Two shafts run side by side through a toy robot's gearbox. One carries both legs; the other carries the links that keep the feet level. One design should serve both places. Distances are from the robot's middle.

- The plastic gearbox has bores of 3.96 mm that grip from 9.8 to 12.4 mm on the left and from 11.3 to 13.9 mm on the right, with a lead-in of 0.3 mm outside that. The left bore opens into a recess, 5.3 mm across, from 12.7 mm outward.
- Shafts are pushed in from the left and must stop in the right place.
- The legs turn in bores of 4.12 mm, which bear at about 21 mm and near 34 mm on each side.
- A standard E-clip, DIN 6799 size 3.2, keeps each leg on. It bears on a face at 28.6 mm.
- Worst load: 20 N sideways at the sole, 132 mm below the shaft.
- 200,000 a year.

The sideways pull sets the material. 20 N × 132 mm is 2,640 N mm where the shaft leaves the gearbox, and on a 4 mm round that makes 420 MPa. Soft wire could stay bent, so I take bolt steel 23MnB4 and harden it to about 35 HRC, like a 10.9 bolt.

The shaft is 68 mm long, so it reaches 34 mm to each side and fills the outer bearings. A collar, 5 mm across and 1.5 mm thick, is headed on from the same wire. It drops into the recess at 12.7 mm and stops the shaft there, flush with the gearbox's face at 14.2 mm.

Grooves 3.2 mm across and 0.65 mm wide begin at 28.85 mm on both sides, 0.25 mm beyond the face that the clip bears on, so the leg turns freely. The bending moment has already fallen there: about 980 N mm on the smaller section is 305 MPa. On the link shaft the grooves stay empty, which costs less than a second part.

CAD program (build123d, mm):

```python
"""Cross shaft."""

import math
from build123d import *

DRAFT = 0.7
CROSS_SHAFT_D = 4
CROSS_SHAFT_L = 68
COLLAR_D, COLLAR_T = 5, 1.5  # upset from the shaft's own wire
CLIP_X = 28.85
CLIP_GROOVE_D = 3.2
CLIP_T = 0.6
COLLAR_X = -4
LEVER_X = 14.3


def spot(axis, at, level):
    """A point from its two other coordinates, in the order x, y, z, and its level on the axis."""
    return Vector(*at[:"xyz".index(axis)], level, *at["xyz".index(axis):])


def peg(axis, at, d, start, end, draft=DRAFT):
    """A round of diameter d at start, which narrows toward end by the draft."""
    foot, length = spot(axis, at, start), abs(end - start)
    base = Plane(foot, spot(axis, (0.8, 0.6), 0), spot(axis, at, end) - foot)
    return Solid.make_cone(d / 2, d / 2 - length * math.tan(math.radians(draft)), length, base) if draft else Solid.make_cylinder(d / 2, length, base)


def pin(d, length):
    with BuildPart() as rod:
        Cylinder(d / 2, length)
        chamfer(rod.edges().filter_by(GeomType.CIRCLE), 0.1 * d)
    return rod.part


CRANK_COLLAR, CROSS_COLLAR = [(end - COLLAR_T, end) for end in (COLLAR_X, LEVER_X - 0.1)]
CLIP_GROOVES = [sorted((s * CLIP_X, s * (CLIP_X + CLIP_T + 0.05))) for s in (1, -1)]

with BuildPart() as shaft:
    add([pin(CROSS_SHAFT_D, CROSS_SHAFT_L), peg("z", (0, 0), COLLAR_D, *CROSS_COLLAR, 0)])
    add([peg("z", (0, 0), COLLAR_D, *span, 0).cut(peg("z", (0, 0), CLIP_GROOVE_D, *span, 0)) for span in CLIP_GROOVES], mode=Mode.SUBTRACT)

result = shaft.part
```
